- An air joint in a robot vacuum cleaner, between a brush deck that tilts and a dust box that slides out rearward.
- Datum: the deck's tilting axis, which runs across the robot at the air path's mid-height.
- Deck side: a rectangular throat, 20 high and 50 wide outside, narrowing to 49.6 at its top. Its end leans, from 8.8 behind the axis at the foot to 7.9 at the top.
- Box side: a flat foam gasket, 4 thick, its face 16.4 behind the axis at mid-height and leaning 1 degree, foot rearward. Opening 44 × 15, outside 56 × 27. The box presses it straight forward.
- Motion: the deck tilts from -2 to +4.8 degrees, all day long. Plus lifts its front and lowers the throat.
- Suction inside: up to 2,000 Pa.
- It passes through a notch 59 wide and 32 high.
- Dust, hair and grit pass through.
- 60,000 a year.

Only about 8 mm lie between throat and gasket, and in that length the joint must follow a tilt of nearly 5 degrees and stay tight. A soft rubber sleeve with one fold does this. NBR resists wear by grit, and can be pressed from a charge and stripped off its core in spite of the fold.

The front collar overlaps the throat by 4.3 at the foot and 3.4 at the top. It is 0.05 tight above and below, enough to sit in place while it is glued; toward the top of the throat's sides it stands up to 0.14 clear, which the glue fills. Behind the collar the wall bulges out by 1.5 and returns, which makes the fold. At its widest it measures 55.4 × 25.4 and clears the notch.

The rear ends in a straight lip, 50.4 × 20.4 outside, which lands on the gasket's rim, 1.5 outside the opening above and below and 2 at the sides. It sinks in by 1.9 at mid-height and, as the gasket leans, by about 1.75 at its lower edge. The full tilt needs that much: at +4.8 degrees the lower edge comes forward by 10.2 × sin 4.8° + 18.3 × (1 - cos 4.8°) = 0.9. The straight lip is therefore 2.5 long. One of 1.7 would sink in by only about 0.95 at its lower edge, and at full tilt no squeeze would be left to seal with. At 2.5 the lower edge stays 0.8 deep at full tilt, and the upper edge goes at most 2.9 deep into the 4 of foam. The wall is 1.25 in the collar and about 1.0 to 1.1 in the slanting fold, and the whole piece is 13.8 long.

The model, in CadQuery:

```python
"""Bellows. X is forward, Y left and Z up. The origin is on the floor under the robot's middle; the deck's tilting axis lies at x = -52, z = 32."""

import cadquery as cq

BOX_X = -72
DECK_PIVOT_Z = 32
THROAT_X = -61
THROAT_Y = 25
THROAT_H = 20

BELLOWS = [(THROAT_X + 4.5, 0), (THROAT_X - 0.3, 0), (THROAT_X - 3.5, 1.5), (BOX_X + 4.2, -1), (BOX_X + 1.7, -1)]  # x, and how far it bulges; its lip sinks 1.9 into the dust box's gasket, so that it also seals at full tilt


def bellows_body(wall, past=0):
    stations = [(BELLOWS[0][0] + past, 0), *BELLOWS[1:-1], (BELLOWS[-1][0] - past, BELLOWS[-1][1])]
    rings = [
        cq.Sketch()
        .rect(2 * (THROAT_Y + bulge + wall), THROAT_H + 2 * (bulge + wall))
        .vertices()
        .fillet(0.3 + wall)
        .reset()
        .moved(cq.Location(cq.Vector(0, 0, x)))
        for x, bulge in stations
    ]
    return cq.Workplane("YZ", origin=(0, 0, DECK_PIVOT_Z)).placeSketch(*rings).loft(ruled=True)


bellows = bellows_body(1.2).cut(bellows_body(-0.05, 1))

result = bellows
```
